A robot's lifting column rides on two upright rails. This piece joins column and guide blocks; 120 a year. Datum: middle of its lowest permitted edge, x across, z up, mm.

- Column in front: flat seat 250 wide, eight M8 screws from behind at x ±90, z 107, 157, 207 and 257.
- Four blocks behind, 48 wide, at x ±153, z 49 and 235, each with four M6 threads on 35 × 35.
- The left blocks set the line. The right ones must be free to shift 0.5.
- End stops at x ±153 meet its edges; between them, after the stroke, 279 of height remain.
- Two inductive limit switches, range 8, sense its lower and upper edges at x −123 to −110, from 25 behind the column's seat.
- At the bottom, a hose and cables cross beneath the column from x −60 to 65, up to z 30.
- The arm tips the column with 1,020 N m, fore and aft or, over the pallets on either side, sideways; the column's weight is carried elsewhere.

The blocks stand 186 mm apart, so the arm's moment puts 1,020 / 0.186 / 2 = 2.7 kN on each. The column's screws are 63 mm further in, which bends the plate by about 175 N m per block. Tipped sideways, the column pushes each block along its seat with the same 2.7 kN. Four M6 screws, at 9 kN each and a friction of 0.12, hold 4.3 kN; the column's eight M8, at 16 kN each, hold about 1,600 N m. I laser-cut it from 20 mm S235, 354 × 279 mm, using all the height between the stops.

The block seats are milled down to 16 mm in one set-up. The thick middle that remains forms a shoulder against the left blocks. On the right it stops 0.5 mm short. M6 screws in 6.6 mm holes would let those blocks shift only 0.3 mm either way, so their eight holes are 7 mm, which gives the full 0.5 mm.

A notch 220 wide and 55 mm high lets hose and cables pass. Beside it the full 20 mm remain in front of the lower limit switch, 5 mm away. Above it the lower half keeps 75 mm of section beside a screw hole, stressed to about 35 MPa. Clearance holes take all screws: eight of 6.6 mm, eight of 7 mm and eight of 9 mm. The plate is blackened, which adds almost nothing to the milled seats.

The part in build123d (millimetres):

```python
"""Carriage plate, drawn lying: y is the brief's z, and z points forward to the column, from its seat. Heights in the constants count from the floor, 123 below the brief's datum."""

from build123d import *

CLEARANCE = {3: 3.4, 4: 4.5, 5: 5.5, 6: 6.6, 8: 9.0, 10: 11.0, 12: 13.5}
STROKE, OVERTRAVEL = 650, 8  # the limit switches trip halfway through the overtravel, and the buffers end it
DECK = 100
COLUMN = 250
RAILS_APART = 306
BLOCK = (48, 84, 40)
BLOCK_SCREWS = 35
BLOCKS_AT = (172, 358)
BUFFER = (25, 15)
POST_TOP = 1075
FLOAT = 0.5
CARRIAGE_SPAN = (DECK + BUFFER[1] + OVERTRAVEL, POST_TOP - BUFFER[1] - OVERTRAVEL - STROKE)
CARRIAGE, CARRIAGE_SHEET, CARRIAGE_NOTCH = (RAILS_APART + BLOCK[0], CARRIAGE_SPAN[1] - CARRIAGE_SPAN[0], 16), 20, (220, 55)
SKIM = 1
CARRIAGE_FACE = COLUMN / 2 - SKIM
CARRIAGE_SCREWS = (180, (230, 280, 330, 380))
CARRIAGE_LAND = RAILS_APART - BLOCK[0]


def grid(a, b, z=0, down=False):
    """The corners of a rectangle; its two ends, if one side is 0."""
    return [Pos(x, y, z) * Rot(X=180 * down) for x in sorted({-a / 2, a / 2}) for y in sorted({-b / 2, b / 2})]


def drilled(places, d, depth):
    with Locations(*places):
        Cylinder(d / 2, depth, align=(Align.CENTER, Align.CENTER, Align.MAX), mode=Mode.SUBTRACT)


def block(x, y, z, at=(0, 0), mode=Mode.ADD):
    """A box about the point at, between the heights z."""
    with Locations((*at, (z[0] + z[1]) / 2)):
        Box(x, y, abs(z[1] - z[0]), mode=mode)


def facing(origin, z, x):
    return Location(Plane(origin, x_dir=x, z_dir=z))


def plate(width, length, low, high, corner=3, at=(0, 0)):
    with BuildSketch(Plane.XY.offset(low)) as sketch:
        with Locations(at):
            RectangleRounded(width, length, corner)
    extrude(sketch.sketch, high - low)


def carriage_screws(y):
    apart, heights = CARRIAGE_SCREWS
    return [facing((s * apart / 2, y, z), (0, 1, 0), (1, 0, 0)) for s in (-1, 1) for z in heights]


CARRIAGE_PLACE = facing((0, CARRIAGE_FACE, CARRIAGE_SPAN[0]), (0, -1, 0), (1, 0, 0))
BLOCK_HOLES = [Pos(x, z - CARRIAGE_SPAN[0]) * p for x in (-RAILS_APART / 2, RAILS_APART / 2) for z in BLOCKS_AT for p in grid(BLOCK_SCREWS, BLOCK_SCREWS)]
CARRIAGE_HOLES = [CARRIAGE_PLACE.inverse() * p * Rot(X=180) for p in carriage_screws(CARRIAGE_FACE)]

width, height, t = CARRIAGE
with BuildPart() as part:
    plate(width, height, -t, 0, 5, (0, height / 2))
    block(CARRIAGE_LAND - FLOAT, height, (-CARRIAGE_SHEET, -t), (-FLOAT / 2, height / 2))
    with BuildSketch():
        RectangleRounded(CARRIAGE_NOTCH[0], 2 * CARRIAGE_NOTCH[1], 15)
    extrude(amount=-CARRIAGE_SHEET, mode=Mode.SUBTRACT)
    drilled(BLOCK_HOLES[:8], CLEARANCE[6], t)
    drilled(BLOCK_HOLES[8:], 6 + 2 * FLOAT, t)  # the right blocks shift with their screws
    drilled(CARRIAGE_HOLES, CLEARANCE[8], CARRIAGE_SHEET)

result = part.part
```
